A bought relief valve protects our sealed transformer tank: it opens at 25 kPa if a fault makes gas in the oil. It needs a stand pipe on top of the 10 mm steel cover, over a 25 mm hole.

The valve has an M27 x 2 male thread, 14 mm long under its shoulder, and its own passage is 18 mm wide. A flat copper ring, 27.2 inside, 32 outside and 2 thick, seals under the shoulder and needs a flat seat over its full width.

The pipe must not throttle the valve. It stands full of oil at up to 100 °C and must stay tight at the 35 kPa type test, when the blocked valve takes 20 N of thrust. Tightening the valve is the harder load. Outside it sees indoor air from -25 to +40 °C. We build 200 transformers a year with one valve each.

What matters here is a free passage and a flat, square face for the copper ring.

The pipe is turned from S235 tube, which welds to the steel cover. Its bore is 25 mm, the core size of an M27 x 2 thread. The tap can therefore go straight in, and the bore runs on without a step from the cover's 25 mm hole. Its area is (25/18)² = 1.9 times that of the valve's passage, so the valve remains the narrowest point.

The thread is 20 mm deep for a 14 mm shank. The shoulder thus lands on the ring before the shank runs out of thread.

The outside is 35 mm. That leaves 4 mm of wall round the thread to take the tightening. The end face, less its 1 mm chamfer, is flat out to 33 mm and carries the whole 32 mm ring. The pipe stands 52 mm high. Thread and seat stay free of paint.

The part in build123d (millimetres):

```python
"""Relief pipe."""

from build123d import *

EDGE = 1
RELIEF_PIPE_D = 35
RELIEF_THREAD = 27
RELIEF_PITCH = 2
RELIEF_PIPE_H = 52
RELIEF_BORE = RELIEF_THREAD - RELIEF_PITCH
SOCKET_DEPTH = 20  # of the thread that takes the valve
ON = (Align.CENTER, Align.CENTER, Align.MIN)
UNDER = (Align.CENTER, Align.CENTER, Align.MAX)
CUT = Mode.SUBTRACT


def ring(bore, outside, height):
    with BuildPart() as part:
        Cylinder(outside / 2, height, align=ON)
        if bore:
            Cylinder(bore / 2, height, align=ON, mode=CUT)
    return part.part


def boss(bore, outside, height):
    """Welded on at its foot; its free end is chamfered."""
    with BuildPart() as part:
        add(ring(bore, outside, height))
        chamfer(part.edges().group_by(Axis.Z)[-1].sort_by(SortBy.RADIUS)[-1], EDGE)
    return part.part


outside = RELIEF_PIPE_D
bore = RELIEF_BORE
thread = RELIEF_THREAD
height = RELIEF_PIPE_H

with BuildPart() as part:
    add(boss(bore, outside, height))
    with Locations((0, 0, height)):
        Cylinder(thread / 2, SOCKET_DEPTH, align=UNDER, mode=CUT)

result = part.part
```
